Housing of a hand pump's suction and load valves, changed as one unit. Heights are from the tank's floor.

- Its seat in the pump, from the top: bore 18.3 to −7.5, thread M18×1.5 to −17, bore 15 from −26 to −46.
- Galleries: to the plunger at −22, to the ram at −37. Tank oil stands above the floor.
- Suction valve: 8 mm ball, closes upward at −7, on a spring 7.4 mm wide.
- Load valve: hard seat ring 10 × 4.8, lower face at −32. Its 9.2 mm cone closes upward, on a spring that stands on a ring at −42.5.
- A 5 mm release pin, at rest 3 mm thick below +12 so that oil passes it, comes down the axis and opens both. Its return spring, 7.6 mm wide, stands on the body at +18.
- The unit goes in through an M24×1.5 threaded hole above.
- Pressure: up to 30 MPa.
- Quantity: 400 a year.

Everything lies on one axis, so the body is turned, from C45, in two chuckings. The bores step down from the nose: 10.5, 10, 9 and 5.5 mm. Ball, springs, seat ring and cone can therefore all be loaded from below and tested on the bench. The edge of the 5.5 mm port is the ball's seat, and a 5 mm bore above guides the release pin. Cross holes at +4, −22 and −38.5 let oil in from the tank, to and from the plunger, and out to the ram.

An O-ring on the 14.9 mm nose parts the two galleries. Above the thread a wider groove takes an O-ring and a back-up ring. The land over it has only 0.05 mm of play, so 30 MPa cannot squeeze the ring out.

The oil pushes the body up with 30 × 263 mm² = 7.9 kN. Nine millimetres of thread carry that at about 33 MPa in shear. A 22 mm flange seats on the floor, and a 13 mm hexagon on top takes a socket; both pass the threaded hole above.

The model, in CadQuery:

```python
"""Valve body. Origin: on the axis, in the end of the nose, 45 under the tank's floor. The heights in the program count from the ground, 274 under that floor."""

import cadquery as cq

FLOOR_Z = 274
RING_CORD = 2
RING_FIT = 0.3
PORT_LAND = 3
PORT_PLAY = 0.05
PORT_GROOVE = 4
NOSE_Z = 229
CONE_FOOT = 231.5
SEAT_Z = 242
SUCTION_Z = 267
VALVE_TOP = 292
VALVE_THREAD = 18
VALVE_BORE = 15
NOSE_RING = 12.5
NOSE_RING_Z = 244
SEAT_D = 10
CONE_BORE = 10.5
PORT_D = 5.5
PUMP_GALLERY_Z = 252
SEAT_H = 4.8
RELEASE_D = 5


def clip_groove(d, root, z, width):
    """The points of a groove in a rising profile."""
    return [(d / 2, z), (root / 2, z), (root / 2, z + width), (d / 2, z + width)]


VALVE_TAP = 17
VALVE_HEX = 13
RING_GROOVE_Z = FLOOR_Z - PORT_LAND - PORT_GROOVE


def ring_groove(d):
    """The points of the O-ring's groove and of the land above it, between a thread and the flange that seats on the tank's floor."""
    root, land = d / 2 - 0.75 * RING_CORD, (d + RING_FIT - PORT_PLAY) / 2
    return [(d / 2, RING_GROOVE_Z), (root, RING_GROOVE_Z), (root, FLOOR_Z - PORT_LAND), (land, FLOOR_Z - PORT_LAND), (land, FLOOR_Z)]


INLET_Z, OUTLET_Z, VALVE_THREAD_Z = FLOOR_Z + 4, CONE_FOOT + 4, FLOOR_Z - VALVE_TAP + 0.5


def make_valve_body():
    """A cartridge: ball, seat, cone and springs go in from its nose on the bench, and it is tested and changed as one."""
    thread, port, guide, nose, seat_top = VALVE_THREAD / 2, PORT_D / 2, RELEASE_D / 2, VALVE_BORE / 2 - 0.05, SEAT_Z + SEAT_H
    outside = [
        (nose - 1.1, NOSE_Z), (nose - 0.6, NOSE_Z + 0.5),
        (nose - 0.6, SEAT_Z - 2), (nose, SEAT_Z - 1),
        *clip_groove(2 * nose, NOSE_RING, NOSE_RING_Z - 1, 2),
        (nose, VALVE_THREAD_Z), (thread - 1, VALVE_THREAD_Z), (thread, VALVE_THREAD_Z + 1),
        *ring_groove(VALVE_THREAD),
        (11, FLOOR_Z), (11, VALVE_TOP - 6.5), (10.5, VALVE_TOP - 6),
        (7.4, VALVE_TOP - 6), (7.4, VALVE_TOP - 0.5), (6.9, VALVE_TOP),
    ]
    inside = [
        (guide, VALVE_TOP), (guide, INLET_Z + 3),
        (port, INLET_Z + 3), (port, SUCTION_Z),
        (4.5, SUCTION_Z), (4.5, seat_top),
        (SEAT_D / 2, seat_top), (SEAT_D / 2, SEAT_Z),
        (CONE_BORE / 2, SEAT_Z - 1), (CONE_BORE / 2, NOSE_Z + 0.3), (CONE_BORE / 2 + 0.3, NOSE_Z),
    ]
    ground = (0, 0, -NOSE_Z)
    body = (
        cq.Workplane("XZ", origin=ground)
        .polyline(outside + inside)
        .close()
        .revolve(360, (0, 0, 0), (0, 1, 0))
    )
    for d, z in ((4, OUTLET_Z), (5, PUMP_GALLERY_Z), (4, INLET_Z)):
        body = body.cut(cq.Workplane("XZ", origin=ground).center(0, z).circle(d / 2).extrude(20, both=True))
    flats = (
        cq.Workplane("XY", origin=(0, 0, VALVE_TOP - NOSE_Z))
        .polarArray(VALVE_HEX / 2 + 5, 0, 360, 6)
        .box(10, 30, 12)
    )
    return body.cut(flats)


result = make_valve_body()
```
